- Pivot on which the wrist of a palletizing robot hangs beside its forearm.
- Datum: the face of the wrist's cast lug. The lug is 58 mm thick and 128 across, and can be bored to suit.
- Two tapered roller bearings, 65 x 100 x 23, sit in the forearm at 16 to 39 mm and 55 to 78 mm from the face.
- A lip seal runs on 75 mm, from 5 to 15.
- An end washer and one long M20 screw on the pin's axis clamp the bearings and reach into the lug.
- Load in an emergency stop, at three times the weight: 8.2 kN down, 120 mm behind the face, and 8.2 kN from a levelling rod, pulling 15° below the level, 388 mm behind it. Together they make 3.6 kN m at the face.
- 60 a year; greased at each service.

The load hangs to one side, so the pin is a cantilever and must not work loose in its lug. I turn it from tempered 42CrMo4 bar.

A solid spigot of 55.07 mm, 58 long, is pressed into a 55 mm bore right through the lug. The 75 mm step next to it lands on the lug's face and doubles as the seal's track. It is 16 mm long, and its end stops the first bearing. The 65 mm journal ends at 77 mm, 1 mm short of the bearings, so that the washer clamps the inner rings and not the pin.

An M20 thread, 32 mm deep, is cut into the outer end. A short countersunk screw there, M20 x 45, clamps washer and bearings; the press fit alone holds the pin in the lug.

At the lug's face the load bends the pin with 3.6 kN m. In the solid spigot that is 3.6 × 10⁶ / 16,300 mm³ = 221 MPa, which the tempered steel bears.

The hold in the lug sets the spigot's length and fit. A spigot only 25 mm long, with one long screw through a hollow pin, would be too weak. To keep the shoulder's ring, 55 to 75 mm, shut on the lug, the screw would have to pull 3.6 × 10⁶ / 14.4 mm = 250 kN, and an M20 of class 10.9 yields at 230 kN. The short spigot couldn't make up for it: alone it would press on the iron with 6 × 3.6 × 10⁶ / (55 × 25²) = 628 MPa. The pin would rock at an emergency stop and could work loose.

So the spigot fills the lug's whole 58 mm, and each one is ground 0.07 to 0.08 mm over the measured bore of its lug. Pressing it in smooths off about 0.01 mm. The 0.06 mm that are left at the least grip with (0.06 / 55) / (1.73 / 170,000 + 0.7 / 210,000) = 81 MPa, where the first term is the ring of iron and the second the solid steel. The load takes at most 12 × 3.6 × 10⁶ / (π × 55 × 58²) = 74 MPa off it, so the pin stays tight.

I ask the designer of the wrist's housing to bore the lug 55 mm right through, with no thread behind. The tightest fit grips with 94 MPa and stretches the lug's ductile iron by 1.45 × 94 = 136 MPa; the common grades yield at 250 or more. Of the pivot's designer I ask the M20 x 45 in place of the brief's long screw, which would find no iron left to reach into.

The part in build123d (millimetres):

```python
"""Large pin."""

import math
from collections import defaultdict, namedtuple
from build123d import *

Turned = namedtuple("Turned", "outer inner edge sink", defaults=((), 0.6, 0))  # steps (d, from z, to z) outside and inside; chamfer; countersink on top
Drilled = namedtuple("Drilled", "at along d depth kind pitch")
Bearing = namedtuple("Bearing", "bore outside width")
Pivot = namedtuple("Pivot", "size bearing cup spread shoulder nose seal spigot length eye circle")
pin_press = 0.07  # interference of the spigot, which is ground 0.07 to 0.08 over its lug's measured bore
large_pivot = Pivot("Large", Bearing(65, 100, 23), 17.5, 16, 91, 72, Bearing(75, 100, 10), 55, 150, 144, 122)
cage_room = 4
pivot_land = 16
pivot_spigot = 58  # right through the lug
pivot_screw = 20


def tap_drill(hole):
    """Diameter and full depth of the hole under a thread."""
    return round(hole.d - hole.pitch - 0.01, 1), hole.depth + 2 * hole.pitch


def drill_point(d):
    return d / 2 / math.tan(math.radians(59))


def drill(table):
    """Takes a table of holes out of the part that is being built."""
    cutters = defaultdict(list)
    for hole in table:
        plane = Plane(hole.at, z_dir=hole.along)
        if hole.kind == "sink":
            cutters["sink"].append(Solid.make_cone(hole.d / 2, hole.d / 2 - hole.depth, hole.depth, plane))
            continue
        cutters[hole.kind].append(Solid.make_cylinder(hole.d / 2, hole.depth, plane))
        if hole.kind == "blind":
            core, deep = tap_drill(hole)
            cutters["core"].append(Solid.make_cylinder(core / 2, deep, plane))
            cutters["point"].append(Solid.make_cone(core / 2, 0, drill_point(core), plane.offset(deep)))
        if hole.kind == "recess":
            cutters["point"].append(Solid.make_cone(hole.d / 2, 0, drill_point(hole.d), plane.offset(hole.depth)))
    for group in cutters.values():
        add(group, mode=Mode.SUBTRACT)


def contour(steps, edge, side=1):
    """Points (d, z) along the steps of a turned piece, with a chamfer at each outside corner; side is -1 in a bore."""
    points = []
    for k, (d, z0, z1) in enumerate(steps):
        for z, other, inward in ((z0, k - 1, 1), (z1, k + 1, -1)):
            drop = side * (d - steps[other][0]) / 2 if 0 <= other < len(steps) else math.inf
            c = min(edge, drop) if d and drop > 0 else 0
            points += [(d - 2 * side * c, z), (d, z + inward * c)][::inward] if c else [(d, z)]
    return [p for p, before in zip(points, [None, *points]) if before is None or math.dist(p, before) > 1e-6]


def lathe_sketch(points):
    with BuildSketch(Plane.XZ) as half:
        Polygon(*[(d / 2, z) for d, z in points], align=None)
    return half.sketch


def bore_contour(shape):
    inner = shape.inner or [(0, shape.outer[0][1], shape.outer[-1][2])]
    points, (d, _, top) = contour(inner, shape.edge, -1), inner[-1]
    return points[:-2] + [(d, top - (shape.sink - d) / 2), (shape.sink, top)] if shape.sink else points


def half_section(shape):
    return lathe_sketch(contour(shape.outer, shape.edge) + bore_contour(shape)[::-1])


def pivot_top(p):
    """From the lug's face to the end of the pair of bearings."""
    return pivot_land + 2 * p.bearing.width + p.spread


def journal(p, z=0):
    """The steps of a pin for seal and bearings, on a face at z."""
    land = z + pivot_land
    steps = [(p.seal.bore, z, land)] if p.spread else [(p.seal.bore, z, land - cage_room), (p.nose, land - cage_room, land)]
    return [*steps, (p.bearing.bore, land, z + pivot_top(p) - 1)]


def journal_thread(p):
    """The thread in a pin's outer end, for the end washer's screw."""
    return [Drilled((0, 0, journal(p)[-1][2]), (0, 0, -1), pivot_screw, 32, "blind", 2.5)]


def pin_shape(p):
    return Turned([(p.spigot + pin_press, -pivot_spigot, 0), *journal(p)], (), 1)


shape = pin_shape(large_pivot)
table = journal_thread(large_pivot)

with BuildPart() as piece:
    revolve(half_section(shape), Axis.Z)
    drill(table)

result = piece.part
```
